In a robotic mower the blade motor rides up and down in a cup. This part guides the cup and keeps it from turning. Datum: cutter axis, z 0 on the chassis floor.

- Cup: 81 mm tall, 33 mm radius at its foot, widening by 0.6° to 33.85 at its rim. The rim travels from z 35 to 60. Two 6 mm round lugs stick out at the rim, on opposite sides. It is lowered in from above.
- Lifting sleeve: turns round the outside, bore radius 37.95 at z 4.5, narrowing to 37.3 at z 65, where its lid closes it. It stands on this part at z 4.5.
- Floor: hole of radius 49; four 3.5 mm screws on radius 57, at 45°.
- A bellows flange, out to radius 52.5, is clamped on the floor in a gap of 1.6 mm.

Torque on the lugs: 1 N m. Dry side of the seals. 20,000 a year.

The part is a tube with a flange, moulded in glass-filled nylon, which stays stiff in a thin wall and slides well enough for a cup that is moved by hand.

The tube runs from z −12 to 64. At the lowest setting it still holds 47 mm of the cup, at the highest 72. The bore has the cup's own 0.6° taper, which the mould needs anyway. The gap is 0.25 mm at the lowest setting and grows to 0.5 mm at the highest.

Two slots, 6.3 mm wide at the foot and 7 mm at the top, start at z 32 and are open at the top, so the lugs drop in from above. With 1 N m at a radius of about 36 mm, each lug presses its slot with 14 N.

The outside is 37.6 mm in radius at the flange and narrows upward like the sleeve, 0.35 mm inside it. The flange is 4.5 mm thick. A rebate of 1.6 mm under it clamps the bellows, so the same four screws hold both.

The model, in FreeCAD:

```python
"""Guide drum. Here z is measured from the ground; the chassis floor, the brief's z 0, lies at z = 88."""

import math
import FreeCAD as App
import Part
from FreeCAD import Vector

LEAST_DRAFT = 0.6
TUB_WALL = 4
HIGH_FLOOR = 84
FLOOR_TOP = HIGH_FLOOR + TUB_WALL
WELL_R = 49
CLEAR_35 = 4
CUT_LOW = 25
CUP_Z, CUP_R, CUP_TOP, LUG_D = 17, 33, 98, 6
DRUM_FOOT, DRUM_R, DRUM_TOP = 76, 37.6, 152
DRUM_FLANGE_Z, DRUM_SCREW_R = FLOOR_TOP + 4.5, 57


def slope(height, draft):
    return abs(height) * math.tan(math.radians(draft))


def polar(r, angle):
    return (r * math.cos(math.radians(angle)), r * math.sin(math.radians(angle)))


def circle_of(r, count, start=0.0):
    return [polar(r, start + 360 * k / count) for k in range(count)]


def holes(places, d, z0, z1):
    return [Part.makeCylinder(d / 2, z1 - z0, Vector(x, y, z0)) for x, y in places]


def turned(profile):
    """A profile of (r, z) revolved about z."""
    points = [Vector(r, 0, z) for r, z in profile]
    half = Part.Face(Part.makePolygon(points + points[:1]))
    return half.revolve(Vector(0, 0, 0), Vector(0, 0, 1), 360)


def drafted_slot(length, width, z0, z1, draft):
    """A slot along y, length across at z0, widening by the draft toward z1."""
    x0, y0 = length / 2, -width / 2
    x1 = x0 + slope(z1 - z0, draft)
    points = [Vector(-x0, y0, z0), Vector(x0, y0, z0), Vector(x1, y0, z1), Vector(-x1, y0, z1)]
    return Part.Face(Part.makePolygon(points + points[:1])).extrude(Vector(0, width, 0))


DRUM_SCREWS = circle_of(DRUM_SCREW_R, 4, 45)


def cup_radius(z):
    return CUP_R + slope(z - CUP_Z, LEAST_DRAFT)


def drum_bore(z):
    return cup_radius(z - CUT_LOW) + 0.25


rebate, low = FLOOR_TOP + 1.6, CUT_LOW + CUP_TOP
drum = turned([
    (drum_bore(DRUM_FOOT), DRUM_FOOT),
    (DRUM_R - 0.6, DRUM_FOOT),
    (DRUM_R - 0.4, rebate),
    (WELL_R + 4, rebate),
    (WELL_R + 4, FLOOR_TOP),
    (DRUM_SCREW_R + 6, FLOOR_TOP),
    (DRUM_SCREW_R + 5.9, DRUM_FLANGE_Z),
    (DRUM_R, DRUM_FLANGE_Z),
    (DRUM_R - slope(DRUM_TOP - DRUM_FLANGE_Z, LEAST_DRAFT), DRUM_TOP),
    (drum_bore(DRUM_TOP) + 0.8, DRUM_TOP),
    (drum_bore(DRUM_TOP - 1), DRUM_TOP - 1),
])
drum = drum.cut(drafted_slot(LUG_D + 0.3, 2 * DRUM_R + 2, low - LUG_D / 2, DRUM_TOP + 1, LEAST_DRAFT))
drum = drum.cut(holes(DRUM_SCREWS, CLEAR_35, FLOOR_TOP, DRUM_FLANGE_Z))

result = drum
Part.show(result)
```
